The left tilt pivot of a player's screen must let a 3 mm cable through its middle.

- Datum: outer face of the hinge yoke's ear; distances run outward along the tilt axis.
- The ear is hardened steel, 1.52 mm thick, with a 6.2 mm hole. The pivot turns here through about 190°.
- The screen's housing starts 4.0 mm out. It grips a 6.0 mm round seat, 2.2 mm deep, between its two halves.
- A fixed cover surrounds the first 3 mm with an 8.0 mm eye.
- Radial load: up to 10 N when the player is handled by its screen, and about 53 N when the screen is pushed hard against its tilt stop. No clamping force runs through this side.
- The cable must not chafe.
- 100,000 a year.

A hollow pin between two housings, turning on steel with little load: I mould it in acetal, which slides well on steel and can be moulded with round edges for the cable.

A 6.0 mm pin, 2.2 mm long, stands at each end. One turns in the ear's 6.2 mm hole with 0.1 mm a side; the other is held in the screen's housing. At 53 N the pressure in the ear is 53 / (6 × 1.52) = 5.8 MPa, which acetal stands.

Between them a 7.6 mm collar, 3.9 mm long, fills the 4.0 mm gap and keeps the screen from shifting sideways. It clears the cover's eye by 0.2 mm.

The bore is 4.2 mm and tapers to about 4.06 for the mould. That leaves the cable 1 mm of freedom to twist and the pin a wall of 0.9 mm.

Both mouths of the bore are rounded to a radius of 0.5 mm, as the cable could chafe on square edges when it bends and twists. That still leaves 0.4 mm of flat at the pin's end.

CAD program (CadQuery, mm):

```python
"""Cable bush, about the middle of its collar; z points inward, and the ear's outer face lies at z = COLLAR_L / 2."""

import cadquery as cq

COLLAR_D = 7.6
COLLAR_L = 3.9
SHANK_D = 6
MOUTH_R = 0.5  # keeps the cable from chafing

bush = (
    cq.Workplane("XY", origin=(0, 0, -COLLAR_L / 2 - 2.2))
    .circle(SHANK_D / 2)
    .extrude(COLLAR_L + 2 * 2.2)
)
collar = (
    cq.Workplane("XY", origin=(0, 0, -COLLAR_L / 2))
    .circle(COLLAR_D / 2)
    .extrude(COLLAR_L, taper=0.6)
)
bore = (
    cq.Workplane("XY", origin=(0, 0, -COLLAR_L / 2 - 2.2))
    .circle(4.2 / 2)
    .extrude(COLLAR_L + 2 * 2.2, taper=0.5)
)

# the bore's edges in the end faces; the pin's own edges lie outside this box
mouths = cq.selectors.BoxSelector((-2.5, -2.5, -5), (2.5, 2.5, 5), boundingbox=True)

result = bush.union(collar).cut(bore)
result = result.faces("<Z or >Z").edges(mouths).fillet(MOUTH_R)
```
